- Job: hold the waist drive of a small walking robot on its pelvis plate.
- Datum: the plate's top face, straight below the waist axis; x left, y back, z up.
- Drive: axis along x at z 24.3. Its two flange faces are 37.5 mm apart, with M2.5 threads at z 7, y -6, 16 and 38. The case widens to 41 mm above z 10.5. A plug hangs down to z 5 between y 12 and 26.
- Plate: 2 mm thick, with 2.7 mm holes at x ±8, y 8 and 32. Once the drive is in, only its underside can be reached.
- Drives on either side stay outside x ±27. Within that, the waist drive's horn and idler turn from x ±20.3 outward, down to z 10.3, and the torso's fork swings from x ±23.6 outward, down to z 8.8.
- Load: 5.2 N m peak about the waist axis, either way.
- Dry indoor use. Four a year.

The drive has threads low on both sides and the plate has holes below, so a shallow U joins them: 2 mm 5052-H32, laser-cut and folded. It is 37.7 mm wide inside, 0.1 mm a side over the flanges.

The lugs rise 8 mm above the web's inner face, to z 10, and stop 0.5 mm under the wider part of the case and 0.3 mm under the horn and idler. Three 2.7 mm holes in each lug meet the flange threads, 5 mm above the web. Their edges are only 1.65 mm from the bend, and folding would pull them oval, so these six are not laser-cut but drilled after folding. The seat runs from y -14 to 42, which leaves 4 mm beyond the last screw.

No spanner fits under the drive, so the web has four 4.2 mm holes for self-clinching M2.5 nuts, and the screws come from below. Their rows are 24 mm apart, so 5.2 N m pulls about 217 N on a pair. A 14 mm hole lies between them.

The model, in CadQuery:

```python
"""Waist seat."""

import cadquery as cq

# RX-64 case
NOSE = 13  # from the axis to the near end
FLANGE = 18.75  # from the middle to the flanges' faces
SIDE_HOLES = (6, -16, -38)  # along the rows, from the axis toward the nose

SHEET, BEND = 2, 2  # every bracket's thickness and inside radius
PLAY = 0.1
CLEAR = {2.5: 2.7}
CLINCH_HOLE = 4.2  # for M2.5 self-clinching nuts
SEAT, LUG = 5, 3  # from a flange screw to its bracket's web, and to the lug's edge
WAIST_SEAT_BOLTS = [(x, y) for x in (-8, 8) for y in (8, 32)]  # from the waist axis


def channel(inside, y0, y1, top):
    """A folded U along y, whose web has its inner face at z = 0."""
    centered = (True, False, False)
    hollow = (
        cq.Workplane("XY", origin=(0, y0, 0))
        .box(inside, y1 - y0, top, centered=centered)
        .edges("|Y and <Z")
        .fillet(BEND)
    )
    return (
        cq.Workplane("XY", origin=(0, y0, -SHEET))
        .box(inside + 2 * SHEET, y1 - y0, top + SHEET, centered=centered)
        .edges("|Y and <Z")
        .fillet(BEND + SHEET)
        .cut(hollow)
    )


def seat(flange, y0, y1, screws, web_holes):
    """A shallow U whose lugs lie on a servo's two flanges; its web's inner face is z = 0."""
    screw_holes = (
        cq.Workplane("YZ")
        .pushPoints([(y, SEAT) for y in screws])
        .circle(CLEAR[2.5] / 2)
        .extrude(200, both=True)
    )
    return (
        channel(2 * (flange + PLAY), y0, y1, SEAT + LUG)
        .edges("|X and >Z")
        .fillet(2)
        .cut(screw_holes)
        .cut(web_holes)
    )


screws = [-y for y in SIDE_HOLES]

web_holes = (
    cq.Workplane("XY")
    .pushPoints(WAIST_SEAT_BOLTS)
    .circle(CLINCH_HOLE / 2)
    .extrude(200, both=True)
    .union(cq.Workplane("XY").center(0, 20).circle(14 / 2).extrude(200, both=True))
)

result = seat(FLANGE, -NOSE - 1, screws[-1] + 4, screws, web_holes)
```
